- Lower half of a round gas burner that lies under lava rock in an outdoor fire table. A cap closes it from above.
- Datum: the burner's axis and the underside of this part.
- It stands on a felt gasket, 58 mm across. A 20 mm tube brings the gas and air up the axis and ends 5 mm inside. Three M4 screws come from below on a 42 mm circle, at 10, 130 and 250 degrees. They turn into M4 square weld nuts, 7 mm wide and 3.5 mm high, on this part's floor inside the burner.
- A spark electrode with a 10 mm disc tip stands 91 mm from the axis, 15 mm up. The spark must jump 4 mm to the burner's edge.
- Base and cap together may be 30 mm high.
- The burner gives 9.7 kW of propane flame, evenly all round, and this half reaches about 300 °C.
- Rain falls on it.
- 20,000 a year.

Heat and rain together call for stainless 304, here 0.76 mm sheet drawn to a shallow dish 15 mm deep. The wall leans out slightly and its inside radii are 3.2 mm, so the dish leaves the tool.

A flange runs outwards to 164 mm diameter. It gives the cap a flat seat for a seam weld, and its edge lies 4 mm from the electrode's disc, at the disc's height.

The flame leaves through 48 ports of 3.6 mm in the wall, where rock and rain can't drop in. Their area is 489 mm², or 20 W/mm² at full heat; flame lift and flashback need a test. They sit 8 mm up, clear of both bends, with 6 mm of metal between them. They are pierced from the side after drawing.

The flat floor takes the gasket. It has a 20.6 mm hole for the tube and three 4.5 mm holes for the screws. The nuts are projection welded over these three before the cap goes on, since nothing reaches them afterwards.

The part in CadQuery (millimetres):

```python
"""Burner base."""

from math import atan2, cos, pi, sin, tan
import cadquery as cq

PAN_T = 0.76
DRAW_R = 3.2
BURNER_D = 164
BURNER_H = 15
PORTS = 48
PORT_D = 3.6
PORT_Z = 8
VENTURI_D = 20
FLANGE_PCD = 42
M4_CLEAR = 4.5

# Middle line of the sloping wall, and the centres of the bends at its foot and top
FOOT = (BURNER_D / 2 - 10, PAN_T / 2)
TOP = (BURNER_D / 2 - 9, BURNER_H - PAN_T / 2)
SLOPE = atan2(TOP[1] - FOOT[1], TOP[0] - FOOT[0])
BEND_R = DRAW_R + PAN_T / 2
SETBACK = BEND_R * tan(SLOPE / 2)
FOOT_BEND = (FOOT[0] - SETBACK, FOOT[1] + BEND_R)
TOP_BEND = (TOP[0] + SETBACK, TOP[1] - BEND_R)


def around(centre, r, a):
    return (centre[0] + r * cos(a), centre[1] + r * sin(a))


# Section of the sheet (r, z), swept round
base = (
    cq.Workplane("XZ")
    .moveTo(0, 0)
    .lineTo(FOOT_BEND[0], 0)
    .threePointArc(
        around(FOOT_BEND, DRAW_R + PAN_T, SLOPE / 2 - pi / 2),
        around(FOOT_BEND, DRAW_R + PAN_T, SLOPE - pi / 2),
    )
    .lineTo(*around(TOP_BEND, DRAW_R, SLOPE + pi / 2))
    .threePointArc(
        around(TOP_BEND, DRAW_R, SLOPE / 2 + pi / 2),
        (TOP_BEND[0], BURNER_H - PAN_T),
    )
    .lineTo(BURNER_D / 2, BURNER_H - PAN_T)
    .lineTo(BURNER_D / 2, BURNER_H)
    .lineTo(TOP_BEND[0], BURNER_H)
    .threePointArc(
        around(TOP_BEND, DRAW_R + PAN_T, SLOPE / 2 + pi / 2),
        around(TOP_BEND, DRAW_R + PAN_T, SLOPE + pi / 2),
    )
    .lineTo(*around(FOOT_BEND, DRAW_R, SLOPE - pi / 2))
    .threePointArc(
        around(FOOT_BEND, DRAW_R, SLOPE / 2 - pi / 2),
        (FOOT_BEND[0], PAN_T),
    )
    .lineTo(0, PAN_T)
    .close()
    .revolve(360, (0, 0, 0), (0, 1, 0))
)

# Venturi hole and burner screws
venturi = cq.Workplane("XY").circle((VENTURI_D + 0.6) / 2).extrude(BURNER_H)
screws = (
    cq.Workplane("XY")
    .polarArray(FLANGE_PCD / 2, 10, 360, 3)
    .circle(M4_CLEAR / 2)
    .extrude(BURNER_H)
)

# Flame ports round the wall
port = cq.Workplane("YZ").circle(PORT_D / 2).extrude(4, both=True).val()
ports = (
    cq.Workplane("XY", origin=(0, 0, PORT_Z))
    .polarArray(BURNER_D / 2 - 9, 0, 360, PORTS)
    .eachpoint(lambda loc: port.moved(loc))
)

result = base.cut(venturi).cut(screws).cut(ports)
```
